- Steers pallets along a driven roller lane.
- Datum: the inner face of the lane's rail, inward positive, and the floor.
- Pallet: 800 mm wide in a lane of 890 mm. It runs on rollers at 300 mm, and its lowest boards are 22 mm thick.
- Supports: two posts 1054 mm apart, 38 mm outside the rail's face, tops 319 mm high, each with an M6 thread.
- On one of the lanes a chain guard lies below, which reaches 41 mm inward and 297 mm high.
- On the other two lanes a welded stop plate, 325 mm high, stands across the lane's end. Its face is 130 mm beyond the nearer post.
- Side force from a loaded pallet: 600 N, anywhere along the piece.
- Pallets may enter from either end, a little askew.
- Yearly need: 160.

The pallet pushes sideways, so a level sheet takes the force in its own plane, where it is stiffest. I fold 3 mm S235 into an angle 1308 mm long, with a level leg of 99.5 mm.

The inner edge stands 42 mm in from the rail. Two facing guides leave 806 mm, so the pallet has 3 mm a side. Resting on the posts, the sheet lies between 319 and 322 mm and meets the top of the pallet's lowest board. That contact is only 3 mm high, which I accept for a plain sheet edge.

With 600 N midway between the posts the moment is 158 N m, about 32 MPa even without the folded leg. That leg hangs down on the outside to 290 mm and stiffens the sheet against loads from above.

Both ends taper back 30 mm over 110 mm, so an askew pallet is led in. The piece is symmetrical, so it fits either side.

The sheet ends 127 mm beyond the middle of each screw slot, 3 mm short of the stop plate. At 1314 mm overall it would reach the full 130 mm and leave no gap. Round 6.6 mm holes would give only 0.3 mm each way, less than welded posts and plates stray, so the guide might not go on: it could foul the plate, or its holes could miss the threads. Both screws therefore pass through lengthwise slots, 6.6 mm wide and 11 mm long, with washers under their heads. That gives 2.5 mm each way at each post; the slots' middles are 1054 mm apart.

CAD program (FreeCAD, mm):

```python
"""Lane guide."""

import math
import FreeCAD as App
import Part
from FreeCAD import Vector

CLEAR = {3: 3.4, 4: 4.5, 5: 5.5, 6: 6.6, 8: 9, 10: 11, 12: 13.5, 16: 17.5, 20: 22, 24: 26}  # ISO 273, medium


def slotted(d, travel, depth):
    """A slot along X, down from z = 0."""
    r, x = d / 2, travel / 2
    wire = Part.Wire([
        Part.LineSegment(Vector(-x, -r, 0), Vector(x, -r, 0)).toShape(),
        Part.Arc(Vector(x, -r, 0), Vector(x + r, 0, 0), Vector(x, r, 0)).toShape(),
        Part.LineSegment(Vector(x, r, 0), Vector(-x, r, 0)).toShape(),
        Part.Arc(Vector(-x, r, 0), Vector(-x - r, 0, 0), Vector(-x, -r, 0)).toShape(),
    ])
    return Part.Face(wire).extrude(Vector(0, 0, -depth))


def folded(path, t, y0, y1):
    """Sheet of thickness t along Y. path is the middle line (x, z) of its section, going left and then down; the bend has an inner radius of 1.5 t."""
    (x0, z0), (x1, _), (_, z1) = path
    h = t / 2
    inner, outer = 1.5 * t, 2.5 * t
    cx, cz = x1 + h + inner, z0 - h - inner
    s = math.sqrt(0.5)

    def at(x, z):
        return Vector(x, y0, z)

    def line(a, b):
        return Part.LineSegment(a, b).toShape()

    def bend(a, r, b):
        return Part.Arc(a, at(cx - r * s, cz + r * s), b).toShape()

    wire = Part.Wire([
        line(at(x0, z0 + h), at(cx, z0 + h)),
        bend(at(cx, z0 + h), outer, at(x1 - h, cz)),
        line(at(x1 - h, cz), at(x1 - h, z1)),
        line(at(x1 - h, z1), at(x1 + h, z1)),
        line(at(x1 + h, z1), at(x1 + h, cz)),
        bend(at(x1 + h, cz), inner, at(cx, z0 - h)),
        line(at(cx, z0 - h), at(x0, z0 - h)),
        line(at(x0, z0 - h), at(x0, z0 + h)),
    ])
    return Part.Face(wire).extrude(Vector(0, y1 - y0, 0))


RAIL_T = 3
COVER_POST = 115
LANE_SPAN = (-1400, 1400)
LANE_TOP = 300
LANE_ROLLER_D = 80
LANE_T = 4
LANE_FOOT = 200
LANE_OUT = 38
LANE_AXLE = LANE_TOP - LANE_ROLLER_D / 2
LANE_TIE_YS = (-1270, 216, 1270)
LANE_GUIDE_YS = LANE_TIE_YS[1:]
LANE_COVER_Z = LANE_FOOT + LANE_T + COVER_POST
ys = LANE_GUIDE_YS
END_GAP = 3  # to the welded stop plate
SLOT_TRAVEL = 4.4  # takes up what the welded posts stray; washers go under the screw heads

top, middle = LANE_COVER_Z + RAIL_T / 2, (ys[0] + ys[-1]) / 2
end = LANE_SPAN[1] - END_GAP - middle
cover = folded([(42, top), (-56, top), (-56, LANE_AXLE + 30)], RAIL_T, -end, end)

tools = []
for side in (-1, 1):  # leads a pallet in
    corners = [Vector(42, side * end, 0), Vector(12, side * end, 0), Vector(42, side * (end - 110), 0)]
    wire = Part.makePolygon(corners + corners[:1])
    tools.append(Part.Face(wire).extrude(Vector(0, 0, 400)))
for y in ys:
    place = App.Placement(Vector(-LANE_OUT, y - middle, LANE_COVER_Z + RAIL_T), App.Rotation(Vector(0, 0, 1), 90))
    tools.append(slotted(CLEAR[6], SLOT_TRAVEL, RAIL_T).transformed(place.toMatrix()))
cover = cover.cut(tools)

result = cover
Part.show(result)
```
